- Under the sheet pan of a wheeled bearing heater, this part carries one side of the iron core to a front castor and the rear axle. Two per heater, 800 a year.
- Datum: the pan's underside, on the part's centre line, level with the core's middle; y runs to the rear.
- Core: M8 bolts at x = ±25, y = ±62 mm, nuts below.
- Castor: an 8 mm tapped pad and the castor's plate, both 100 × 85 mm, centred at y = -346. M8 bolts at 80 × 60 reach 0.2 mm above the pad.
- Axle bracket: 80 × 64 mm, centred at y = 110.
- Nuts in the pan, 7.9 mm across, hang 2 mm down at y = -288 and -168.
- Room: the pan's skirts leave y = -392 to 177 and end 19.5 mm below the datum.
- Load: half of a 150 kg bearing and about 60 kg of core, coils and yoke, 210 × 9.81 / 2 = 1030 N.
- Dry workshop, grease and swarf.

The part is a beam between castor and axle, 456 mm apart, with only 19.5 mm of height. The castor takes 1030 × 110 / 456 = 248 N. Under the core's middle, 346 mm away, that bends the beam with 86 N m.

A flat strip of 116 × 3 mm has a section modulus of 174 mm³ and would see about 495 N/mm², so it would yield. I fold 3 mm S235 into a channel, open downwards. That has about 590 mm³, which gives 146 N/mm² without help from the pan.

- Width 116 mm: 104 mm stays flat between the inner bends, so the 100 mm pad seats on the web.
- Height 19 mm: the flanges end 0.5 mm above the skirt's edge.
- Length 563 mm: it drops in between the end skirts.
- Holes: four of 9 mm for the core's bolts, four of 11 mm that clear the castor bolts' tips, and two of 10.8 mm round the pan's nuts, so that the web lies flat.

Laser and two bends make it without a tool of its own.

The part in build123d (millimetres):

```python
"""Base rail. A channel that carries the core's weight to a castor and the rear axle. Origin: on its web, under the core."""

from build123d import *

CLEAR = {3: 3.4, 4: 4.5, 5: 5.5, 6: 6.6, 8: 9, 10: 11}
CLINCH_HOLE = 5.4
CASTOR_HOLES = (80, 60)
FRONT_CASTOR_Y = -346
FRONT_Y = -395
REAR_Y = 180
MIDDLE_Y, DEPTH = (FRONT_Y + REAR_Y) / 2, REAR_Y - FRONT_Y
BEND_R = 1.5
RAIL_W = 116
RAIL_H = 19
RAIL_T = 3
RAIL_L = DEPTH - 12
FOOT_BOLT_Y = 62
FOOT_BOLT_PITCH = 50
TRAY_Y = -228
TRAY_SCREW_PITCH = 120


def other_face(line, thickness):
    """The corners of a folded sheet's second face; the metal lies to the right of the line."""
    ways = [(Vector(b) - Vector(a)).normalized() for a, b in zip(line, line[1:])]
    rights = [Vector(way.Y, -way.X) for way in ways]
    points = [Vector(p) + (a + b) * thickness / (1 + a.dot(b)) for p, a, b in zip(line, rights[:1] + rights, rights + rights[-1:])]
    return [(p.X, p.Y) for p in points]


def folded(line, thickness, radius=BEND_R):
    """The section of a folded sheet with its bends; the metal lies to the right of the line."""
    other = other_face(line, thickness)
    with BuildSketch(mode=Mode.PRIVATE) as section:
        Polygon(*other, *line[::-1], align=None)
        for k in range(1, len(line) - 1):
            turn = (Vector(line[k]) - Vector(line[k - 1])).cross(Vector(line[k + 1]) - Vector(line[k])).Z
            outer, inner = (line[k], other[k]) if turn < 0 else (other[k], line[k])
            fillet(section.vertices().sort_by_distance((*inner, 0))[0], radius)
            fillet(section.vertices().sort_by_distance((*outer, 0))[0], radius + thickness)
    return section.sketch


def folded_box(width, height):
    """The outer line of a channel that lies with its web on top."""
    return [(-width / 2, -height), (-width / 2, 0), (width / 2, 0), (width / 2, -height)]


with BuildPart() as rail:
    extrude(Plane.XZ.offset(-MIDDLE_Y) * folded(folded_box(RAIL_W, RAIL_H), RAIL_T, RAIL_T), RAIL_L / 2, both=True)
    with GridLocations(FOOT_BOLT_PITCH, 2 * FOOT_BOLT_Y, 2, 2):
        Hole(CLEAR[8] / 2)
    with Locations((0, TRAY_Y)), GridLocations(0, TRAY_SCREW_PITCH, 1, 2):
        Hole(CLINCH_HOLE)  # clear of the pan's clinch nuts
    with Locations((0, FRONT_CASTOR_Y)), GridLocations(*CASTOR_HOLES, 2, 2):
        Hole(CLEAR[10] / 2)  # clear of the tips of the castors' bolts

result = rail.part
```
